Each low-voltage coil of a transformer is wound on a cylinder that then slides over the core's limb. Please design that cylinder. Datum is the limb's axis and the coil's foot.

The limb is stepped. Its corners lie within 58.6 mm of two centres 94 mm apart, front to rear, and its flat sides are 58 mm from the axis. Lowering the coil takes at least 1.9 mm of play; boards cut to suit then fill the gap.

Copper foil, 31 turns on paper 310 mm wide, is wound directly on the cylinder. At the flat sides the first turn must lie within 65 mm of the axis. Blocks press on the coil's ends at 0 and 310 mm.

A short circuit of 9 kA, whose first peak is 2.08 times as high at 18.7 kA, pushes the foil inward: 4π × 10⁻⁷ × 31 × 18,700/0.29 = 2.5 T, or 2.5 MPa at that peak. The coil is at 231 V to the earthed core, is dried under vacuum and runs in oil at up to 100 °C. 1,800 a year.

The cylinder is the coil's winding former, and afterwards its insulation from the core. I wind it from glued paper on an oval mandrel. Paper dries and soaks up oil together with the coil.

The bore follows the limb: two half-rounds of 60.5 mm radius, 94 mm apart, so 121 × 215 mm. That leaves 1.9 mm at the limb's corners and 2.5 mm at its flat sides. The round ends also give the foil no sharp corner to bend over.

The wall is 2 mm, which starts the foil at 62.5 mm. Each further millimetre would add 2π = 6.3 mm of copper to every one of the 31 turns.

Such a wall cannot carry the short-circuit push across its 94 mm flats alone: 2.5 × 94²/12 × 6/2² = 2,760 MPa. The boards in the gap must pass it on to the limb.

It is 310 mm high, like the paper, so its ends are flush with the coil's under the blocks.

The model, in CadQuery:

```python
"""Core cylinder."""

import cadquery as cq

LIMB_FLAT = 94
COIL_H = 310
CYLINDER_R = 60.5
LV_IN = 62.5

result = (
    cq.Workplane("XY")
    .slot2D(LIMB_FLAT + 2 * LV_IN, 2 * LV_IN, 90)
    .slot2D(LIMB_FLAT + 2 * CYLINDER_R, 2 * CYLINDER_R, 90)
    .extrude(COIL_H)
)
```
